- Closes the battery opening in the floor of an indoor robot and holds the pack up in place.
- The floor's underside is flat and 48 mm above the ground; 35 mm must stay free.
- Opening, from its centre: 73 x 115 mm, joined by a hand bay of 48 x 40 centred at (45, -65).
- M3 threads in the floor: (-42, -50), (-42, 50), (42, 50) and (76, -70).
- The pack weighs 0.65 kg. It rests on a foam pad, 50 x 96 mm, stuck to this part and squeezed from 6 to 4 mm.
- Users take it off with a hex key to change the pack. 200 a year.

This is a lid that has to carry 6.4 N of battery and the push of the foam. A flat 2 mm plate of 5052 does that without ribs, and it takes only 2 of the 13 mm available below the floor.

The outline follows the opening: a 96 x 136 mm rectangle joined to one of 74 x 54 over the hand bay. It laps the edge by 10.5 to 11.5 mm round the pack and at least 7 round the bay, so each screw has floor to pull against and stands 6 mm or more from the plate's edge.

The holes are 3.8 mm for M3. That extra play lets a user start all four screws while pushing the plate up against the foam. Corners have a 6 mm radius.

Laser-cut, tumbled so that the edges are safe to hold, and powder-coated.

CAD program (CadQuery, mm):

```python
"""Battery hatch."""

import cadquery as cq

THICK = 2
CLEAR = {2.5: 2.9, 3: 3.4, 4: 4.5, 5: 5.5, 6: 6.6}
HATCH = (96, 136)
HATCH_SCREWS = [(-42, -50), (-42, 50), (42, 50), (76, -70)]
BAY_AT, BAY, BAY_LAP = (45, -65), (48, 40), (26, 14)  # beside the pack, where a hand reaches its plug and the main fuse

over_bay = [size + lap for size, lap in zip(BAY, BAY_LAP)]

hatch = (
    cq.Workplane("XY")
    .rect(*HATCH)
    .extrude(THICK)
    .union(cq.Workplane("XY").center(*BAY_AT).rect(*over_bay).extrude(THICK))
    .edges("|Z")
    .fillet(6)
    .faces(">Z")
    .workplane(origin=(0, 0, 0))
    .pushPoints(HATCH_SCREWS)
    .hole(CLEAR[3] + 2 * 0.2)
)

result = hatch
```
